Cooks read a waffle iron's temperature dial and on-off switch against this panel facing. The steel panel is 204 mm wide and 94.9 mm high; from the middle of its lower edge, the dial's axis lies at (-5, 50) mm, the switch's at (64, 53), and two 10 mm lamps at (-46, 27) and (32, 27). Each control has screw heads of 7.6 mm, 14 mm above and below its axis. The dial, 49 mm across, points up at its lowest setting and turns 270° clockwise, with the baking range in the last 180°; the 36 mm switch knob points up or right. The switch's 6 mm shaft already stands 17 mm out when the facing goes on, under a deck that overhangs the panel's top. It meets grease and wet cloths. Yearly need is 1,500.

Markings must outlast wiping, so they are engraved 0.3 mm deep into red PET sheet. The sheet is 1 mm thick to leave material under them. A laser cuts the outline and engraves the marks, which needs no tool.

The sheet measures 203 x 88 mm, just inside the panel's edges, and is glued on. Holes of 8 mm clear the screw heads. The switch's hole is 12 mm, which gives room to tilt the sheet over the shaft while its top edge slides under the deck. That shaft stands 64 mm to one side of the sheet's middle and 5 mm above it, so a sheet turned round or over lands on it and can't be stuck down.

Thirty-three ticks cover the dial's baking range. They start 25 mm from the axis, just outside the knob, and grow longer with the heat. A triangle marks the lowest setting, and two ticks mark the switch. These two are alike and alone wouldn't tell off from on, so a 0 is engraved above the upper tick, for off, and an I to the right of the other, for on, each 5 mm high and 0.3 mm deep. Where the deck hides the 0 from a cook who stands close, the I still shows which way is on.

The part in CadQuery (millimetres):

```python
"""Overlay."""

import cadquery as cq

CLEAR = {3: 3.4, 4: 4.5, 5: 5.5, 6: 6.6, 10: 10.3, 12: 12.3, 20: 20.4}  # clearance holes by thread
PANEL_W = 204
DIAL_AT, SWITCH_AT, GREEN_AT, RED_AT = (-5, 50), (64, 53), (-46, 27), (32, 27)
FILM, FILM_FROM, FILM_H = 1, 4, 88  # thick enough to engrave
FILM_KEY_D = 12  # under the switch's knob: room to slip the film over the shaft while its top passes under the deck
TICK_W, TICK_DEPTH, TICK_FROM, TICK_TO, TICK_GROW, TICKS = 1.2, 0.3, 25, 28, 0.2, 33
INDEX_AT, INDEX_R = (DIAL_AT[0], DIAL_AT[1] + 34), 3
OFF_AT, ON_AT = (SWITCH_AT[0], SWITCH_AT[1] + 28), (SWITCH_AT[0] + 28, SWITCH_AT[1])
SIGN_H, SIGN_W = 5, 4  # the switch's 0 and I
SHAFT_D = 6
FIXING = 28


def holes(*spots):
    """Cutters for round holes from (x, y, diameter)."""
    cutters = cq.Workplane("XY")
    for x, y, d in spots:
        cutters = cutters.union(cq.Workplane("XY").center(x, y).circle(d / 2).extrude(FILM))
    return cutters


CONTROL_SCREWS = [(x, y + j * FIXING / 2) for x, y in (DIAL_AT, SWITCH_AT) for j in (-1, 1)]
PANEL_HOLES = [(*DIAL_AT, SHAFT_D + 2), (*SWITCH_AT, SHAFT_D + 2), (*GREEN_AT, CLEAR[10]), (*RED_AT, CLEAR[10])]
MARKS = [*[(DIAL_AT, -180 * k / (TICKS - 1), TICK_FROM, TICK_TO + k * TICK_GROW) for k in range(TICKS)],
         (SWITCH_AT, 90, 20, 24), (SWITCH_AT, 0, 20, 24),
         (ON_AT, 90, -SIGN_H / 2, SIGN_H / 2)]  # the I, for on

overlay = (
    cq.Workplane("XY")
    .center(0, FILM_FROM + FILM_H / 2)
    .rect(PANEL_W - 1, FILM_H)
    .extrude(FILM)
    .edges("|Z")
    .fillet(1.5)
    .cut(holes(*PANEL_HOLES, (*SWITCH_AT, FILM_KEY_D), *[(*at, 8) for at in CONTROL_SCREWS]))
)

for centre, angle, inner, outer in MARKS:
    overlay = overlay.cut(
        cq.Workplane("XY", origin=(*centre, FILM))
        .transformed(rotate=(0, 0, angle))
        .center((inner + outer) / 2, 0)
        .rect(outer - inner, TICK_W)
        .extrude(-TICK_DEPTH)
    )

overlay = overlay.cut(
    cq.Workplane("XY", origin=(*INDEX_AT, FILM))
    .transformed(rotate=(0, 0, -90))
    .polygon(3, 2 * INDEX_R)
    .extrude(-TICK_DEPTH)
)

# The 0, for off
overlay = overlay.cut(
    cq.Workplane("XY", origin=(*OFF_AT, FILM))
    .slot2D(SIGN_H, SIGN_W, 90)
    .slot2D(SIGN_H - 2 * TICK_W, SIGN_W - 2 * TICK_W, 90)
    .extrude(-TICK_DEPTH)
)

result = overlay
```
